Each end of a sweeping roller runs in a sealed ball bearing, 15 x 35 x 11 mm, carried on the outside of a 4.76 mm steel arm. Please design what holds the bearing.

Datum is the arm's outer face, on the roller's axis. The arm has a 30.2 mm hole there and three M5 threads on a 54 mm circle. The shaft is 18 mm thick up to 3 mm outside the arm, where its shoulder meets the bearing's inner ring, and 15 mm beyond. At the driven end a pulley's hub, 22 mm across, meets the inner ring 14 mm out, its belt flange begins 24 mm out, and a guard leaves an opening of 69 mm on the arm.

The belt pulls with up to 220 N plus its pretension, at 750 rpm. The outer ring mustn't creep. There is dust everywhere. The same part serves both ends: 4,000 a year.

Everything here is round about one axis, so I turn it from 6061-T6 bar; the loads are small for aluminium. The bearing's seat is 34.98 mm, a light press on the 35 mm ring, and 11 mm deep, so the whole ring is held. Its floor lies 3 mm outside the arm, level with the shaft's shoulder, and the 26 mm bore through it clears the 18 mm shaft by 4 mm all round. A 30 mm spigot, 3.5 mm long, locates the part in the arm without reaching through. The flange is 64 mm across and 5 mm thick, which fits the guard's opening. The barrel over the seat is 44 mm, a wall of 4.5 mm, and just leaves room for the M5 heads beside it. At 220 N the seat carries 220 / (35 × 11) = 0.6 MPa. The three screw holes are drilled in a jig.

CAD program (CadQuery, mm):

```python
"""Bearing housing."""

import cadquery as cq

# corners (diameter, z)
HOUSING = ((26, -3.5), (29, -3.5), (30, -3), (30, 0), (64, 0), (64, 4.5), (63, 5), (44, 5), (44, 13.5), (43, 14), (36, 14), (34.98, 13.5), (34.98, 3), (26, 3))

housing = (
    cq.Workplane("XZ")
    .polyline([(d / 2, z) for d, z in HOUSING])
    .close()
    .revolve(360, (0, 0, 0), (0, 1, 0))
)

# A hole under each screw's seat.
housing = (
    housing.copyWorkplane(cq.Workplane("XY", origin=(0, 0, 5)))
    .polarArray(54 / 2, 90, 360, 3)
    .hole(5.5, 6)
)

result = housing
```
